Inside a robot's wrist joint, this hollow shaft joins a gear's input stub to the motor's rotor, brake ratchet and encoder ring, at up to 3,790 rpm and 0.9 Nm. Measured from the face of the bearing that it stands on, the stub is 23.94 mm across and ends at 14.5 mm, with a 3 × 3 × 8 mm key from 4.5 to 12.5 mm whose top lies 13.2 mm from the axis; the rotor, with a 28 mm bore, sits from 6.5 to 18.5 mm, the 1.9 mm ratchet (24 mm bore with two flats 22 mm apart) starts at 34.2 mm under a 24 mm circlip, and the encoder ring, 21.5 mm in the bore and 2 mm thick, at 39.5 mm. Brake plates with a 25.5 mm bore surround it from 23.8 to 33 mm, a 17.94 mm tube turns slowly inside, and three per arm make 3,000 a year.

Four parts must run true on one axis, so the shaft is turned from C45, with two milled flats and a keyway.

- The socket is 24 mm wide and 17.5 mm deep, and clears the stub's end by 3 mm. The sleeve outside is 27.94 mm. Both gaps are 0.06 mm on the diameter, for bonding.
- The keyway goes right through the 2 mm sleeve wall and is open at the foot, so the shaft slides over a key already in place. The rotor, already on the shaft, shuts the key in.
- Key pressure is low: 0.9 Nm / 12 mm = 75 N on about 1.2 × 5 mm, or 13 MPa.
- A 31 mm collar sets the rotor's height.
- Above it the shaft is 24 mm, which leaves 0.75 mm to the brake plates. The 19 mm bore leaves 0.5 mm round the tube.
- The flats start at 34.2 mm, and their ends are the ratchet's shoulder. The circlip groove follows directly above it.
- The encoder seat steps down to 21.44 mm, inside the flats, so it stays fully round.

CAD program (FreeCAD, mm):

```python
"""Small motor shaft. The face of the bearing that it stands on lies at z = 34, and z runs toward the encoder ring."""

import math

import FreeCAD as App
import Part
from FreeCAD import Vector

gear_top, adapter_t = 33, 3  # size 17 gear
bearing, sleeve_d, stack, winding = (25, 37, 7), 28, 12, 4
floor_z = 62
shoulder_z = gear_top + adapter_t
stack_z = shoulder_z + winding + 0.5
stack_top = stack_z + stack
rear_bearing_z = gear_top - bearing[2] + 1
BOND_GAP = 0.06
LEAD_IN = 0.5
DRIVE_KEY, KEY_SEAT_DEPTH, KEY_PLAY, STUB_H = (3, 8), 1.8, 0.02, 8  # DIN 6885 A, between wave generator and motor shaft
SHAFT_D, SHAFT_BORE, SHAFT_FLATS, CIRCLIP_GROOVE, CIRCLIP_T, ENCODER_SEAT = 24, 19, 22, 22.9, 1.2, 21.5
SHEET_T = 1
RATCHET_Z = 6.2
RATCHET_T = 1.9
LOWER_POST = 14
ENCODER_RING_T = 2
ENCODER_GAP = 1.5
ENCODER_BOARD_Z = SHEET_T + LOWER_POST
MOTOR_RING_Z = ENCODER_BOARD_Z - ENCODER_GAP - ENCODER_RING_T


def chamfered(profile):
    """The corners (r, z) of a closed half section, in which (r, z, c) has a chamfer c."""
    corners = []
    for k, (r, z, *cut) in enumerate(profile):
        for near in (profile[k - 1], profile[(k + 1) % len(profile)]) if cut else ():
            share = cut[0] / math.hypot(near[0] - r, near[1] - z)
            corners.append((r + (near[0] - r) * share, z + (near[1] - z) * share))
        corners += [] if cut else [(r, z)]
    return corners


def half_section(profile):
    """A face to revolve about z."""
    points = [Vector(r, 0, z) for r, z in chamfered(profile)]
    return Part.Face(Part.makePolygon(points + points[:1]))


def ring(bore, d, height, z=0):
    base = Vector(0, 0, z)
    return Part.makeCylinder(d / 2, height, base).cut(Part.makeCylinder(bore / 2, height, base))


def motor_shaft_profile():
    socket, sleeve, collar, rear, seat = (bearing[0] - 1) / 2, (sleeve_d - BOND_GAP) / 2, sleeve_d / 2 + 1.5, SHAFT_D / 2, (ENCODER_SEAT - BOND_GAP) / 2
    foot, step = rear_bearing_z + bearing[2], floor_z + MOTOR_RING_Z
    return [(socket, foot, LEAD_IN), (sleeve, foot, LEAD_IN), (sleeve, stack_top), (collar, stack_top), (collar, stack_top + 2, 0.3),
            (rear, stack_top + 2), (rear, step, LEAD_IN), (seat, step), (seat, step + ENCODER_RING_T, 0.3),
            (SHAFT_BORE / 2, step + ENCODER_RING_T), (SHAFT_BORE / 2, stack_top - 1), (socket, stack_top - 1)]


def stub_radius():
    return (bearing[0] - 1 - BOND_GAP) / 2


def key_seat():
    """The floor of the key's pocket in the wave generator's stub. The rotor covers the key and keeps it in."""
    return Vector(stub_radius() - KEY_SEAT_DEPTH, 0, stack_z + STUB_H - 2 - DRIVE_KEY[1] / 2)


def keyway():
    x, _, z = key_seat()
    r = (DRIVE_KEY[0] + KEY_PLAY) / 2
    bottom, top = z - 2 * DRIVE_KEY[1], z + DRIVE_KEY[1] / 2 + LEAD_IN
    a, b = Vector(x, -r, bottom), Vector(x, r, bottom)
    c, d = Vector(x, r, top - r), Vector(x, -r, top - r)
    outline = Part.Wire([
        Part.makeLine(a, b),
        Part.makeLine(b, c),
        Part.Arc(c, Vector(x, 0, top), d).toShape(),
        Part.makeLine(d, a),
    ])
    return Part.Face(outline).extrude(Vector(2 * DRIVE_KEY[0], 0, 0))


shaft = half_section(motor_shaft_profile()).revolve(Vector(0, 0, 0), Vector(0, 0, 1), 360)
shaft = shaft.cut(ring(CIRCLIP_GROOVE, SHAFT_D + 1, CIRCLIP_T + 0.1, floor_z + RATCHET_Z + RATCHET_T))  # DIN 471, 24 mm
for y in (SHAFT_FLATS / 2, -SHAFT_FLATS / 2 - 4):  # two flats drive the ratchet
    shaft = shaft.cut(Part.makeBox(SHAFT_D, 4, 10, Vector(-SHAFT_D / 2, y, floor_z + RATCHET_Z)))
shaft = shaft.cut(keyway())  # the keyway is open at the sleeve's foot

result = shaft.removeSplitter()
Part.show(result)
```
